Behind a slide stainer's chamber a sliding carriage needs a part on its rear face that takes the drive belt's pull, carries the moving end of an energy chain and trips an inductive home sensor. From the carriage's rear face, its top and the middle of the belt clamp, the carriage has M4 threads 14 mm left and 2 mm right, 4.8 mm down; the clamp lies against this part's front with M3 screws 15 and 25 mm down and holds the belt 13.4 mm forward, 20 mm down; the chain, 16 mm wide, rests 86.5 mm down, centred 16 mm forward, with an M3 screw 10 mm left; and at home the sensor, 20 mm long, is centred 9 mm right, 27.6 to 35.6 mm forward, its underside 85.5 mm down with 2.5 mm of range. A fixed beam begins 35.6 mm forward and a cover 12.5 mm behind, the belt can pull 63 N along the travel, and 200 are made a year.

One bend does all three jobs: the upright hangs from the carriage and takes the belt clamp, and the foot carries the chain and serves as the sensor's flag. It is laser-cut and folded from 3.04 mm stainless sheet, 34 mm wide.

The foot's top is 86.5 mm below the carriage's top, which supports the chain and passes 1 mm under the sensor, within its range: the 2.5 mm holds for mild steel, and stainless leaves about 0.7 of that, 1.75 mm. It reaches 33.5 mm forward, so it covers 5.9 mm of the sensor's 8 mm width and still clears the fixed beam by 2.1 mm.

The belt pulls 14.9 mm in front of the middle of the sheet and twists the upright: 3 x 63 x 14.9 / (34 x 3.04²) = 9 MPa, which is low. It also pulls 15.3 mm below the two carriage screws. These are 16 mm apart, so that moment loads each with 63 x 15.3 / 16 = 60 N.

The chain's M3 screw is tapped straight into the foot, where 3.04 mm gives six turns of thread and no nut is needed.

The model, in build123d:

```python
"""Chain bracket, drawn where it stands in the machine: x to the right, y to the rear, z up from the bench.

The middle of the belt clamp is at x = 772, the carriage's rear face at y = 606 and its top at z = 280, with the carriage 110 left of home.
The tables also serve the machine's other parts; only the screws "chain bracket", "X clamp" and "X chain moving" meet this one.
"""

from math import cos, radians, sin
from build123d import *

W, D, H = 1200, 620, 600
T = 1.52
LIGHT = 0.91
STOUT = 1.9
HEAVY = 3.04
BASE = 60
CREASE = 255
LEAN = 12
LEFT, RIGHT, BACK = 55, 898, 510  # chamber faces
MID, DECK, REAR = (LEFT + RIGHT) / 2, BASE + LIGHT, D - T
RIBS = (127, 330, 620, 834, 1135)
SIDE_SCREWS = [(351, 443), (98, 413), (25, 306), (127, 133), (274, 133), (476, 133)]
CONSOLE_X = 1049
STRIP_UP = 58
WINDOW_LOW = 281
WINDOW_END = 395
BEAD_W, BEAD_HOLES = 18, [(175 * k, 0) for k in range(-2, 3)]  # strips that clamp the pane's front and rear edges
HOOD_AXIS = (440, H + 2.5)
DOOR_AXIS = (2.5, BASE + 2.5)
FILTER_X = 522
FILTER_Z = 494.5
BOX_BACK = 590
FANS = (420, 624)
FILTER_EARS = 249
GASKET_GAP = 2
SPACER, LEDGE_LOW, LEDGE_TOP = 19, 483, 543
CORNER_TAB = (119, 329)
LEDGE_W = SPACER + T
PITCH_X, PITCH_Y = 98, 120
COLS, ROWS = [150 + PITCH_X * i for i in range(7)], [84 + PITCH_Y * j for j in range(4)]
SHELF = 113
PEG_OFF = 40
PEG_Z = 98.5
DRAWERS = (COLS[1], COLS[5])
RUNNER_OFF = 162
RUNNER_Y = 25
RUNNER_L = 250
BED = 22
MAIN_TOP = 103
MAIN_H = 19.05
FEED = (591, MAIN_TOP - MAIN_H / 2)
HEATER = (199, 102)
WATER = (775, FEED[1])
AX = COLS[5]
AY = ROWS[0]
X_RANGE, Y_RANGE, Z_RANGE = (-492, 110), (-2, 362), (-108, 17)
SPINE, BEAM_LOW, BEAM_W, BEAM_H, Y_RAIL_Z = AX + 76, 280, 15.875, 25.4, 294.5
SPINE_IN, BEAM_TOP = SPINE + HEAVY, BEAM_LOW + BEAM_H
BEAM_X = SPINE_IN + 13
SLED_T, SLED_X, SLED_BACK, TUBE, X_RAIL_Y = 9.53, AX + 132, 606, 50.8, 545
TUBE_TOP = BEAM_LOW - SLED_T - 28
PULLEY_R = 6.37
BELT_T = 1.38
BELT_UP = 17.5
IDLER_UP = 11.15
JAW = 12.7
BELT_OFF = JAW + BELT_T / 2 + PULLEY_R
XB_Y, XB_Z, X_IDLER, X_MOTOR = SLED_BACK - BELT_OFF, TUBE_TOP + BELT_UP, 200, 985
YB_X, YB_Z, Y_IDLER, Y_MOTOR = SPINE_IN + BELT_OFF, BEAM_TOP + IDLER_UP, 66, 586
COLUMN_TOP = 512
SCREW_X = AX + 97
Z_BLOCK = 421
NUT_Z = 445
HOOK_HALF = 11
FOOT_Z = 274.5
MOTOR_Z, PILLAR, SENSE = COLUMN_TOP - T - 34, 35, 1  # SENSE: gap from a home sensor to its flag
CHAIN_GAP = 0.5
Y_CHAIN_X = BEAM_X + BEAM_W + CHAIN_GAP + 5
GUIDES = {"X": (15, 15, 34, 61, 28, 4.3, 26, 26), "Y": (12, 8, 27, 45, 13, 3, 20, 20), "Z": (9, 6.5, 20, 29, 10, 2, 10, 15)}
BUFFERS = {"X": (12, 5.2, 4), "Y": (8, 3.2, 3), "Z": (8, 3.2, 3)}  # diameter, bore, height
BOARD_Y, BOARD_Z, BOARD_L, BOARD_H, STANDOFF = 300, 370, 170, 110, 8
PSU_X = 1060
PSU_Y = 300
PSU_SPACER = 12
PSU_T = 3.42
INLET = (1110, 105)
LAN = (1050, 105)
EARTH = (1155, 105)
PSU_Z = BASE + PSU_SPACER + PSU_T
LANE = 590
CHAIN_Z = 193.5
X, Y, Z = Vector(1, 0, 0), Vector(0, 1, 0), Vector(0, 0, 1)
CUT = Mode.SUBTRACT
SLOPE = Plane((0, 0, CREASE), X, (0, -cos(radians(LEAN)), sin(radians(LEAN))))
SIDES = ((LEFT, X), (RIGHT, -X))


def aim(at, way, across=None):
    return Location(Plane(at, x_dir=across, z_dir=way))


def grid(xs, ys, zs):
    many = lambda v: v if isinstance(v, (list, tuple)) else [v]
    return [Vector(x, y, z) for x in many(xs) for y in many(ys) for z in many(zs)]


def both(middle, half):
    return middle - half, middle + half


STANDS = [Pos(x - 19, BACK + T, BASE) for x in (RIBS[0], RIBS[3])]
BEDS = [Pos(x, RUNNER_Y, DECK) for c in DRAWERS for x in both(c, RUNNER_OFF)]
RUNNERS = [Pos(0, 0, BED) * p for p in BEDS]
CARRIERS = [Pos(MID, y, SHELF) for y in ROWS[1:3]]
BEADS = [SLOPE.location * Pos(MID, (WINDOW_LOW - BEAD_W / 2 - CREASE) / cos(radians(LEAN))) * Rot(180, 0, 0), Pos(MID, WINDOW_END + BEAD_W / 2, H) * Rot(180, 0, 0)]
LEDGES = [aim((x, 304, (LEDGE_LOW + LEDGE_TOP) / 2), Z, way) for x, way in SIDES]
CATCHES = [aim((x, 16 + T, 216), Z * way.X, way) for x, way in SIDES]
HINGES = [Pos(x, *DOOR_AXIS) for x in (270, 760)] + [Pos(x, *HOOD_AXIS) for x in both(MID, 346)]
LEAVES = HINGES[:2] + [p * Rot(180, 0, 0) for p in HINGES[2:]]
MOTORS = [aim((X_MOTOR, XB_Y, TUBE_TOP), Z, -Y), aim((YB_X, Y_MOTOR, YB_Z + BELT_UP), -Z, X)]
IDLERS = [Pos(X_IDLER, XB_Y, XB_Z - IDLER_UP), Pos(YB_X, Y_IDLER, BEAM_TOP)]
JAWS = [aim((SLED_X, SLED_BACK, XB_Z), -Y, X), aim((SPINE_IN, AY + 10, YB_Z), X, Y)]
PILLARS = [aim((SPINE_IN, AY + 21, z), X) for z in (345, 400)]
SENSORS = [aim((SLED_X + X_RANGE[1] + 9, X_RAIL_Y + TUBE / 2, CHAIN_Z + SENSE + 4), Y, X),
           aim((BEAM_X + BEAM_W, AY + Y_RANGE[1] + 18, FOOT_Z + HEAVY + SENSE + 4), X, Y),
           aim((SCREW_X - 1, AY + HOOK_HALF + HEAVY + SENSE + 4, MOTOR_Z - HEAVY), -Z, -X)]
EARTHS = {"Service plate-1": (aim((EARTH[0], REAR, EARTH[1]), -Y), T), "Plinth-1": (aim((1085, 470, BASE - STOUT), Z), STOUT),
          "Right frame-1": (aim((W - T, 200, 105), -X), T)}  # studs, and the sheet that each is pressed into
FAN_PLACES = [aim((x, BOX_BACK, FILTER_Z), Y, X) for x in FANS]
BOARD = aim((RIGHT + T + STANDOFF - T, BOARD_Y, BOARD_Z), X, Y)
BOARD_HOLES = [(x, y) for x in (0, *both(0, BOARD_L / 2 - 5)) for y in both(0, BOARD_H / 2 - 5)]
LIGHT_BOARD = SLOPE.location * Pos(CONSOLE_X, STRIP_UP, -STANDOFF - 1.6)
LIGHT_HOLES = [(x, 24) for x in (-105, 0, 105)]
RAILS = {"X": aim((SLED_X, X_RAIL_Y, TUBE_TOP), Z, X), "Y": aim((BEAM_X, AY, Y_RAIL_Z), -X, Y), "Z": aim((SPINE, AY, Z_BLOCK), -X, Z)}
RAIL_ENDS = {k: (r[0] - (GUIDES[k][3] + BUFFERS[k][0]) / 2, r[1] + (GUIDES[k][3] + BUFFERS[k][0]) / 2) for k, r in zip("XYZ", (X_RANGE, Y_RANGE, Z_RANGE))}


def on(places, *points):
    return [(p * Pos(*point)).position for p in places for point in points]


def rail_screws(k, first, pitch, count, seat):
    """Rails come with holes every 60 (HGH15), 25 (MGN12) or 20 mm (MGN9), and are cut so that the end stops stand clear of these."""
    return on([RAILS[k]], *[(first + pitch * i, 0, seat) for i in range(count)])


def stop_screws(k):
    return on([RAILS[k]], *[(s, 0, GUIDES[k][1] + BUFFERS[k][2]) for s in RAIL_ENDS[k]])


def block_screws(k, plate):
    top, _, along, across = GUIDES[k][4:]
    return on([RAILS[k]], *[(x, y, top + plate) for x in both(0, along / 2) for y in both(0, across / 2)])


SCREWS = {
    "beds": ("B4x8", Z, on(RUNNERS, (0, 14, 1.2), (0, RUNNER_L - 20, 1.2)), ["Runner"], "Runner bed"),
    "wall feet": ("B4x8", Z, grid((LEFT - 12, RIGHT + 12), (70, 270, 470), BASE + T) + grid((300, 500, 700), BACK + 12, BASE + T),
                  ["Left wall", "Right wall", "Back wall"], "Plinth"),
    "left corner": ("B3x6", -Y, grid(LEFT + 33, BACK, (150, 350, 420, 525)) + grid(CORNER_TAB[0], BACK, CORNER_TAB[1]), ["Back wall"], "Left wall"),
    "right corner": ("B3x6", -Y, grid(RIGHT - 12, BACK, (130, 250, 390, 570)), ["Back wall"], "Right wall"),
    "left pegs": ("C4x8", X, on(CARRIERS, *grid(LEFT + T - MID, both(0, PEG_OFF), PEG_Z - SHELF)), ["Deck end"], "Left wall"),  # the carriers hang on these heads
    "right pegs": ("C4x8", -X, on(CARRIERS, *grid(RIGHT - T - MID, both(0, PEG_OFF), PEG_Z - SHELF)), ["Deck end"], "Right wall"),
    "left ledge": ("B3x25", X, on(LEDGES[:1], *grid(LEDGE_W, (-185, 185), (-12, 12))), ["Ledge", "Spacer"], "Left wall"),
    "right ledge": ("B3x25", -X, on(LEDGES[1:], *grid(LEDGE_W, (-185, 185), (-12, 12))), ["Ledge", "Spacer"], "Right wall"),
    "hatch": ("B3x6", X, grid(LEFT + T, (110, 480), (240, 339)), ["Hatch"], "Left wall"),
    "left catch": ("B3x16", X, on(CATCHES[:1], (12, 14, 0), (12, 32, 0)), ["Catch"], "Left wall"),
    "right catch": ("B3x16", -X, on(CATCHES[1:], (12, 14, 0), (12, 32, 0)), ["Catch"], "Right wall"),
    "heater": ("B3x6", Y, grid(both(HEATER[0], 36), BACK + T + 2, HEATER[1]), ["Heater"], "Back wall"),
    "fans": ("B3x30", Y, on(FAN_PLACES, *grid(both(0, 35.75), both(0, 35.75), 25)), ["Fan"], "Filter box"),
    "filter box": ("B3x6", -Y, grid(both(FILTER_X, 296), BACK, 522) + grid(both(FILTER_X, 171), BACK, 417), ["Back wall"], "Box flange"),
    "filter": ("K4x8", -Y, grid(both(FILTER_X, FILTER_EARS), BACK - GASKET_GAP - 2, FILTER_Z), ["Filter"], "Back wall"),
    "stand feet": ("B4x12", Z, on(STANDS, (19, 20, HEAVY), (19, 48, HEAVY)), ["Stand", "Plinth"], "Plinth rib"),
    "stand fronts": ("B3x6", Y, on(STANDS, (19, HEAVY, 35), (19, HEAVY, 95)), ["Stand"], "Back wall"),
    "stand tops": ("B4x8", -Z, on(STANDS, *grid(19, (21, 46), TUBE_TOP - TUBE - BASE - HEAVY)), ["Stand"], "X beam"),
    "X rail": ("C4x16", Z, rail_screws("X", -490, 60, 11, 9.7), ["X rail"], "X beam"),
    "X buffers": ("C5x25", Z, stop_screws("X"), ["X rail", "X buffer"], "X beam"),
    "motor plate": ("B4x8", Z, grid((935, 951), both(X_RAIL_Y, 14), TUBE_TOP + HEAVY), ["Motor plate"], "X beam"),
    "idler plate": ("B4x12", Z, grid(X_IDLER, both(X_RAIL_Y, 14), XB_Z - IDLER_UP), ["Idler plate"], "X beam"),
    "X motor": ("B3x6", Z, on(MOTORS[:1], *grid(both(0, 15.5), both(0, 15.5), HEAVY)), ["Motor plate"], "Motor"),
    "X idler": ("B4x25", Z, on(IDLERS[:1], (0, 0, IDLER_UP + 4.35)), ["Idler hub"], "Idler plate"),
    "X sensor": ("B3x12", Y, on(SENSORS[:1], (6, 0, 8)), ["Home sensor"], "X beam"),
    "sled": ("C4x14", Z, block_screws("X", SLED_T), ["Sled"], "X block"),
    "beam": ("C5x20", -Z, grid(BEAM_X + BEAM_W / 2, (521, 598), BEAM_LOW - SLED_T), ["Sled"], "Y beam"),
    "motor stand": ("B4x12", Z, grid(SLED_X + 12, (576, 596), BEAM_LOW + HEAVY), ["Motor stand"], "Sled"),
    "chain bracket": ("B4x12", Y, grid(both(SLED_X - 6, 8), SLED_BACK + HEAVY, BEAM_LOW - SLED_T / 2), ["Chain bracket"], "Sled"),
    "X chain fixed": ("B3x6", Z, grid(558, LANE, BASE + 2), ["X chain"], "Plinth"),
    "X chain moving": ("B3x6", Z, grid(SLED_X - 10, LANE, CHAIN_Z + 2), ["X chain"], "Chain bracket"),
    "Y chain fixed": ("B3x6", X, grid(BEAM_X + BEAM_W + CHAIN_GAP + 1.2, AY + 190, FOOT_Z + 17), ["Y chain"], "Y beam"),
    "Y chain moving": ("B3x4", -Z, grid(Y_CHAIN_X, AY + 6, FOOT_Z - 1.2), ["Y chain"], "Spine"),
    "X clamp": ("B3x20", Y, on(JAWS[:1], (0, -5, -HEAVY), (0, 5, -HEAVY)), ["Chain bracket", "Belt jaw"], "Belt cap"),
    "Y motor": ("B3x6", -Z, on(MOTORS[1:], *grid(both(0, 15.5), both(0, 15.5), HEAVY)), ["Motor stand"], "Motor"),
    "Y rail": ("C3x10", -X, rail_screws("Y", 30, 75, 5, 3.5), ["Y rail"], "Y beam"),
    "Y buffers": ("B3x16", -X, stop_screws("Y"), ["Y rail", "Buffer"], "Y beam"),
    "Y idler": ("B4x25", Z, on(IDLERS[1:], (0, 0, IDLER_UP + 4.35)), ["Idler hub"], "Y beam"),
    "Y sensor": ("B3x12", X, on(SENSORS[1:2], (6, 0, 8)), ["Home sensor"], "Y beam"),
    "beam cover": ("B3x25", -Z, grid(BEAM_X + 10, (55, 497), BEAM_LOW - SPACER - T), ["Beam cover", "Spacer"], "Y beam"),
    "spine": ("B3x6", -X, block_screws("Y", HEAVY), ["Spine"], "Y block"),
    "Y clamp": ("B3x20", -X, on(JAWS[1:], (0, -5, -HEAVY), (0, 5, -HEAVY)), ["Spine", "Belt jaw"], "Belt cap"),
    "Z rail": ("C3x6", -X, rail_screws("Z", -95.5, 60, 3, 3), ["Z rail"], "Spine"),
    "Z buffers": ("B3x12", -X, stop_screws("Z"), ["Z rail", "Buffer"], "Spine"),
    "Z motor": ("C2.5x6", -Z, grid(both(SCREW_X, 11.5), both(AY, 11.5), MOTOR_Z - HEAVY), ["Spine"], "Z motor"),
    "Z sensor": ("B3x12", -Z, on(SENSORS[2:], (6, 0, 8)), ["Home sensor"], "Spine"),
    "Z carriage": ("B3x10", -X, block_screws("Z", 7.5), ["Z carriage"], "Z block"),
    "front finger": ("B3x10", -Y, grid(SPINE - 13.75, AY - HOOK_HALF - HEAVY, both(Z_BLOCK, 12)), ["Hook"], "Z carriage"),
    "rear finger": ("B3x10", Y, grid(SPINE - 13.75, AY + HOOK_HALF + HEAVY, both(Z_BLOCK, 12)), ["Hook"], "Z carriage"),
    "front nut": ("B3x10", -Y, grid(both(SCREW_X, 6.5), AY - HOOK_HALF - HEAVY, NUT_Z - 1), ["Hook"], "Nut block"),
    "rear nut": ("B3x10", Y, grid(both(SCREW_X, 6.5), AY + HOOK_HALF + HEAVY, NUT_Z - 1), ["Hook"], "Nut block"),
    "lead nut": ("B3x10", Z, grid(SCREW_X, both(AY, 7), NUT_Z + 9), ["Lead nut"], "Nut block"),
    "column cover": ("B3x6", X, on(PILLARS, (0, 0, PILLAR + T)), ["Column cover"], "Pillar"),
    "drawer 1": ("B3x6", Z, on(RUNNERS[:2], (0, 35, 9.5 + T), (0, 100, 9.5 + T)), ["Drawer"], "Runner slide"),
    "drawer 2": ("B3x6", Z, on(RUNNERS[2:], (0, 35, 9.5 + T), (0, 100, 9.5 + T)), ["Drawer"], "Runner slide"),
    "valve": ("B4x8", Y, grid(both(WATER[0], 24), REAR, WATER[1]), ["Valve plate"], "Valve"),
    "valve plate": ("B4x8", Z, grid(both(WATER[0], 23), REAR - 12, BASE + T), ["Valve plate"], "Plinth"),
    "inlet": ("B3x6", Y, grid(both(INLET[0], 20), REAR + 3, INLET[1]), ["Inlet"], "Service plate"),
    "lan": ("B3x6", Y, grid(both(LAN[0], 14), REAR, LAN[1]), ["Service plate"], "LAN socket"),
    "service plate": ("B4x8", Z, grid((1080, 1178), REAR - 12, BASE + T), ["Service plate"], "Plinth"),
    "supply": ("B4x6", -Z, grid(both(PSU_X, 25), both(PSU_Y, 75), PSU_Z - PSU_T), ["Supply plate"], "Supply"),  # it allows 3 of depth
    "supply plate": ("B4x20", Z, grid(PSU_X, PSU_Y - 117, PSU_Z) + grid(both(PSU_X, 40), PSU_Y + 117, PSU_Z), ["Supply plate"], "Plinth"),
    "board": ("B3x6", X, on([BOARD], *[(x, y, 1.6) for x, y in BOARD_HOLES]), ["Control board"], "Standoff"),
    "light": ("B3x6", -SLOPE.z_dir, on([LIGHT_BOARD], *LIGHT_HOLES), ["Light board"], "Standoff"),
    "top left": ("B3x6", -X, grid(LEFT - T, (460, 492), H - 12), ["Left wall"], "Top cover"),
    "top right": ("B3x6", X, grid(RIGHT + T, (460, 492), H - 12), ["Right wall"], "Top cover"),
    "top": ("B3x6", Z, grid((200, MID, 753), BACK + 12, H), ["Top cover"], "Back wall"),
    "cheek top": ("B3x6", Z, grid(LEFT - 8, (250, 480), H), ["Cheek"], "Left wall"),
    "console top": ("B3x6", Z, grid(RIGHT + 8, (250, 480), H), ["Console"], "Right wall"),
    "cheek foot": ("B3x6", -Z, grid(25, (80, 310, 540), BASE - STOUT), ["Plinth"], "Left frame"),
    "frame foot": ("B3x6", -Z, grid(W - 25, (80, 310, 540), BASE - STOUT), ["Plinth"], "Right frame"),
    "console foot": ("B3x6", -Z, grid((995, 1090), 12, BASE - STOUT), ["Plinth"], "Console"),
    "left panel": ("B3x6", -X, [Vector(0, *p) for p in SIDE_SCREWS], ["Side panel"], "Left frame"),
    "right panel": ("B3x6", X, [Vector(W, *p) for p in SIDE_SCREWS], ["Side panel"], "Right frame"),
    "rear left": ("B3x6", -X, grid(0, D - 16, (133, 417, 548)), ["Rear cover"], "Left frame"),
    "rear right": ("B3x6", X, grid(W, D - 16, (133, 417, 548)), ["Rear cover"], "Right frame"),
    "rear top": ("B3x6", Y, grid((200, MID, 753), D, H - 12), ["Rear cover"], "Top cover"),
    "door leaves": ("B3x6", -Z, on(LEAVES[:2], (-6, 9.5, 1), (6, 9.5, 1)), ["Hinge leaf"], "Door"),
    "door hinges": ("B3x6", Z, on(HINGES[:2], (-22, 9.5, -1), (22, 9.5, -1)), ["Hinge"], "Plinth"),
    "hood leaves": ("B3x6", Z, on(LEAVES[2:], (-6, 9.5, 1), (6, 9.5, 1)), ["Hinge leaf"], "Hood frame"),
    "hood hinges": ("B3x6", Z, on(HINGES[2:], (-22, 9.5, -1), (22, 9.5, -1)), ["Hinge"], "Top cover"),
    "pane": ("B3x12", Z, on(BEADS[1:], *BEAD_HOLES), ["Hood frame"], "Pane nut"),
}
CLEARANCE, PITCH = {2.5: 2.9, 3: 3.4, 4: 4.5, 5: 5.5}, {2.5: 0.45, 3: 0.5, 4: 0.7, 5: 0.8}
CLINCH = {3: (4.2, 6.3, 1.5), 4: (5.4, 7.9, 2)}  # shank, body, height
THIN = {"Plinth": STOUT, "Plinth rib": STOUT} | dict.fromkeys(("Left wall", "Right wall", "Back wall", "Runner bed", "Filter box", "Box flange", "Service plate", "Top cover",
                                                              "Left frame", "Right frame", "Console", "Door", "Hood frame"), T)


def size_of(screw):
    return [float(v) for v in screw[1:].split("x")]


def screw_holes(name, place=Location()):
    """Clearance holes, threads and clinch holes of the screws that meet this piece, and the hole for its earth stud."""
    cutters = [stud * Solid.make_cylinder(1.99, t) for copy, (stud, t) in EARTHS.items() if copy == name + "-1"]
    for screw, way, seats, passes, holder in SCREWS.values():
        d, length = size_of(screw)
        if name in passes:
            cutters += [aim(s, -way) * Solid.make_cylinder(CLEARANCE[d] / 2, length) for s in seats]
        if name == holder:
            cutters += [aim(s, -way) * Solid.make_cylinder((CLINCH[d][0] if name in THIN else d) / 2, length + 2.5 * PITCH[d]) for s in seats]
    add([place.inverse() * c for c in cutters], mode=CUT)


def strip(plane, points, length, t=T, radii=()):
    """Folded sheet on the left of a line of points. Inside radii are one thickness, unless radii gives the line's own."""
    left = [(b[0] - a[0]) * (c[1] - b[1]) > (b[1] - a[1]) * (c[0] - b[0]) for a, b, c in zip(points, points[1:], points[2:])]
    with BuildSketch(plane) as section:
        with BuildLine():
            FilletPolyline(*points, radius=[*radii, *[t + t * turn for turn in left[len(radii):]]])
            offset(amount=t, side=Side.LEFT)
        make_face()
    add(Solid.extrude(section.sketch.face(), plane.z_dir * length))


with BuildPart() as p:
    strip(Plane.YZ.offset(SLED_X - 22), [(572.5, CHAIN_Z - HEAVY), (SLED_BACK + HEAVY, CHAIN_Z - HEAVY), (SLED_BACK + HEAVY, BEAM_LOW)], 34, HEAVY)
    screw_holes("Chain bracket")

result = p.part
```
